Across the body of a drone dock runs a wet channel in which two drive rods swing. This lid closes its top against the dry cabin above, and ties its two aluminium walls together. Seen from the dock's centre on the ground, the walls stand at y ±47, and their tops are folded outward into flat lips that reach at least y ±74 at z 348, with M4 threads at x ±200, y ±63.

The side panels' inner faces are at x ±270. A charging module hangs over the middle, with its underside at z 352. Two drain spouts, 12.9 mm across, come down through the lid at x 128, y 36 and x -128, y -36. It carries nothing but a fitter's hand now and then; 3,000 are needed a year.

Only 4 mm lie between the lips and the charging module, so the lid is a flat plate without upstands. At 2 mm it leaves 2 mm of air under the module, and over a channel 94 mm wide that is stiff enough for a hand.

I take 5052 aluminium, like the walls, so that lid and walls can't corrode each other in the damp. The plate is laser-cut and needs no fold. It measures 539.4 x 148 mm: 0.3 mm short of each side panel, and wide enough to cover 27 mm of lip on both sides, which makes a long way for splashes.

Four 4.5 mm holes take the M4 screws. The spouts pass through 14 mm holes, with about 0.5 mm free all round, so that they empty into the channel and not onto the lid.

The part in CadQuery (millimetres):

```python
"""Channel lid."""

import cadquery as cq

CLEAR = {3: 3.4, 4: 4.5, 5: 5.5, 8: 9}  # clearance holes, ISO 273
TRAY_X = 270
SHEET = 2  # bulkheads, side panels and brackets
CHANNEL, CHANNEL_TOP, CHANNEL_LIP = 47, 348, 27  # the drained channel in which the drive rods swing
DRAIN_X = 128
DRAIN_Y = 36

CORNERS = [(1, 1), (1, -1), (-1, -1), (-1, 1)]

LID_SCREWS = [(sx * 200, sy * 63) for sx, sy in CORNERS]
DRAINS = [(DRAIN_X, DRAIN_Y), (-DRAIN_X, -DRAIN_Y)]  # they empty beside the drives

# Ties the bulkheads, and keeps the wet channel from the cabin
lid = (
    cq.Workplane("XY", origin=(0, 0, CHANNEL_TOP))
    .rect(2 * TRAY_X - 0.6, 2 * (CHANNEL + CHANNEL_LIP))
    .extrude(SHEET)
    .edges("|Z")
    .fillet(4)
    .faces(">Z")
    .workplane(origin=(0, 0, 0))
    .pushPoints(LID_SCREWS)
    .hole(CLEAR[4])
    .pushPoints(DRAINS)
    .hole(14)
)

result = lid
```
